Under the back of a laptop cooling pad runs a flat aluminium sole, 9 mm from front to back and 2 mm above the desk. Design the foot that fills that gap and keeps the pad from sliding; two go on each pad, so 100,000 a year. Each carries about 4.4 N indoors. When the pad is packed, a rounded metal edge of 3 mm radius, parallel to the sole, closes against the foot's underside along a line 8.2 mm behind the sole's front edge, and the foot must catch it.

Grip and a soft stop both call for rubber. EPDM sheet 2 mm thick fills the gap exactly, so the foot is a flat piece cut on a steel-rule die, with adhesive already on its back and no fastener to reach the desk.

The width comes from the closing edge. Centred on the 9 mm sole, an 8 mm foot reaches 8.5 mm back and catches the line at 8.2 mm; a 7 mm one would stop at 8.0 mm and still catch the rounded edge, but only on its rear corner, where the rubber could start to peel. The 0.3 mm margin is small, so the foot has to be stuck on with care.

At 21 mm long it has about 154 mm² on the desk, and 4.4 N presses it at only 0.03 MPa. The ends are full rounds, which leaves no corners to peel.

The model, in CadQuery:

```python
"""Foot."""

import cadquery as cq

FOOT_L = 21
FOOT_W = 8
FOOT_T = 2

foot = cq.Workplane("XY").slot2D(FOOT_L, FOOT_W).extrude(FOOT_T)

result = foot
```
